Needed 20,000 times a year, this flange joins a capsule's ceramic ring to its lid and carries the return terminal for a 1 A control pulse. Its rim's underside is the datum. There it meets the lid's flat rim, 41.8 mm across, and the two are sealed at the edge.

The ceramic ring, 32 mm inside and 36 mm outside, stands 0.9 mm above the datum. A step on the lid, 31.8 mm across at 0.4 mm height, must be centred by this flange. Between 16.5 and 19 mm radius the lid has to flex freely.

A standard receptacle for a 4.8 × 0.5 mm tab pushes on from outside, starting 21.8 mm from the axis. Apart from the terminal, nothing may exceed 42 mm diameter. Bending the terminal must not strain the sealed edge.

One stamping can be seat, rim and terminal. The strip is 0.5 mm oxygen-free copper, because that is the tab's standard thickness and soft copper can be brazed to ceramic without cracking it.

Inside the rim the strip rises 0.4 mm to a raised seat, whose top is then at 0.9 mm. The space below it leaves the lid free to flex. The seat's 32 mm bore centres the lid's step with about 0.09 mm of play all round. The seat's flat reaches 37.4 mm, a shelf of 0.7 mm round the ceramic.

The tab is 4.7 mm wide, within the standard's 4.6 to 4.8, and its tip lies 28 mm from the axis. Its root is 9 mm wide out to 21.5 mm, so the tab bends beyond it and not at the seam. A progressive die pierces, embosses and blanks the part, with the tab's 1.5 mm hole as pilot.

The model, in CadQuery:

```python
"""Weld flange. A flat rim round an embossed seat for the insulator."""

import cadquery as cq

FLANGE_D, FLANGE_T, FLANGE_RISE, SEAT_D, SEAT_EDGE = 41.8, 0.5, 0.4, 37.6, 0.25
TAB_W, TAB_TIP_R, TAB_CHAMFER, TAB_HOLE, TAB_HOLE_BACK = 4.7, 28, 0.8, 1.5, 3.2
TAB_ROOT_W, TAB_ROOT_R, TAB_FILLET = 9, 21.5, 0.3  # a wide root keeps the tab's bending off the seam
CERAMIC_BORE = 32

under = [(CERAMIC_BORE / 2, FLANGE_RISE), (SEAT_D / 2, FLANGE_RISE), (SEAT_D / 2 + FLANGE_RISE, 0), (FLANGE_D / 2, 0)]
section = (
    cq.Sketch()
    .polygon([*under, *[(r, z + FLANGE_T) for r, z in under[::-1]], under[0]])
    .vertices(cq.selectors.BoxSelector((SEAT_D / 2 - 0.1, -1, -1), (SEAT_D / 2 + FLANGE_RISE + 0.1, 2, 1)))
    .fillet(SEAT_EDGE)
)
flange = cq.Workplane("XZ").placeSketch(section).revolve(360, (0, 0, 0), (0, 1, 0))

side = [
    (0, TAB_ROOT_W / 2),
    (TAB_ROOT_R, TAB_ROOT_W / 2),
    (TAB_ROOT_R, TAB_W / 2),
    (TAB_TIP_R - TAB_CHAMFER, TAB_W / 2),
    (TAB_TIP_R, TAB_W / 2 - TAB_CHAMFER),
]
corners = cq.selectors.BoxSelector((TAB_ROOT_R - 0.01, -TAB_ROOT_W, -1), (TAB_ROOT_R + 0.01, TAB_ROOT_W, 1))
tab = (
    cq.Sketch()
    .polygon([*[(x, -y) for x, y in side], *side[::-1], (side[0][0], -side[0][1])])
    .vertices(corners)
    .fillet(TAB_FILLET)
    .reset()
    .circle(FLANGE_D / 2 - 0.1, mode="s")
    .push([(TAB_TIP_R - TAB_HOLE_BACK, 0)])
    .circle(TAB_HOLE / 2, mode="s")
    .reset()
)

result = flange.union(cq.Workplane("XY").placeSketch(tab).extrude(FLANGE_T))
```
